Below the outer cover of a machine rail there is an open strip above the feet. Close it, in three equal pieces along 15,900 mm.

Datum: u outward from the rail's centre line, z up from the floor. The cover's outer face is at u = 213.5 and its lower edge at z = 195. M5 screws hold it to supports every 1,060 mm at z = 212, the first and last 1,060 mm in from the ends of the run; your part goes under the same screws. On one side of the machine, brackets for a cable tray are clamped over it there too.

Foot plates stick out to u = 228, tops at z = 115. Their studs, 24 mm thick at u = 197, end at z = 121 once the rail is level, and your part is fitted after that. It gets kicked and swept against. Yearly need: 180.

This is a long strip that hangs free below its screws, so the lower edge needs stiffening against kicks. I fold it inward as an 18 mm lip. The rest is flat 1.5 mm DC01, laser-cut and sprayed, 5,300 mm long, which is five support pitches.

The strip lies on the cover's outer face. It runs from z = 125 to 242, overlaps the cover by 47 mm and hangs 70 mm below it.

The bottom is set by the feet: 10 mm above the foot plates and 4 mm above the studs, over which the lip passes. That is tight, and works because the part goes on after levelling.

Six 7 mm holes at z = 212 take the cover's own M5 screws; the end ones are halves, shared with the next piece or left empty at the ends of the run.

CAD program (FreeCAD, mm):

```python
"""Rail skirt."""

import math

import FreeCAD as App
import Part
from FreeCAD import Vector

SECTION = 2120
FOOT_PITCH = SECTION / 2
COVER_T, COVER_L = 1.5, 5 * FOOT_PITCH
OUTER_U = (172, 212)
SKIRT_U, SKIRT_Z, SKIRT_LIP, LOW_SCREW_Z = OUTER_U[1] + 2 * COVER_T, (125, 242), 18, 212
LEFT = Vector(-1, 0, 0)


def row(pitch, count, centre=0):
    return [centre + pitch * (k - (count - 1) / 2) for k in range(count)]


def bent(u, z, lip, t, y):
    """The section of folded sheet: a lip along x, then a web up z, with inner bend radius t."""
    inner, outer = t, 2 * t
    cx, cz = u - outer, z[0] + outer
    c = math.sqrt(0.5)

    a = Vector(u - lip, y, z[0])
    b = Vector(cx, y, z[0])
    b_mid = Vector(cx + outer * c, y, cz - outer * c)
    d = Vector(u, y, cz)
    e = Vector(u, y, z[1])
    f = Vector(u - t, y, z[1])
    g = Vector(u - t, y, cz)
    g_mid = Vector(cx + inner * c, y, cz - inner * c)
    h = Vector(cx, y, z[0] + t)
    i = Vector(u - lip, y, z[0] + t)

    edges = [
        Part.LineSegment(a, b).toShape(),
        Part.Arc(b, b_mid, d).toShape(),
        Part.LineSegment(d, e).toShape(),
        Part.LineSegment(e, f).toShape(),
        Part.LineSegment(f, g).toShape(),
        Part.Arc(g, g_mid, h).toShape(),
        Part.LineSegment(h, i).toShape(),
        Part.LineSegment(i, a).toShape(),
    ]
    return Part.Face(Part.Wire(edges))


def holes(shape, points, way, d, depth):
    """Cut holes that start at the points and run along way."""
    return shape.cut([Part.makeCylinder(d / 2, depth, p, way) for p in points])


skirt = bent(SKIRT_U, SKIRT_Z, SKIRT_LIP, COVER_T, -COVER_L / 2).extrude(Vector(0, COVER_L, 0))
skirt = holes(skirt, [Vector(SKIRT_U, y, LOW_SCREW_Z) for y in row(FOOT_PITCH, 6)], LEFT, 7, COVER_T)

result = skirt.removeSplitter()
Part.show(result)
```
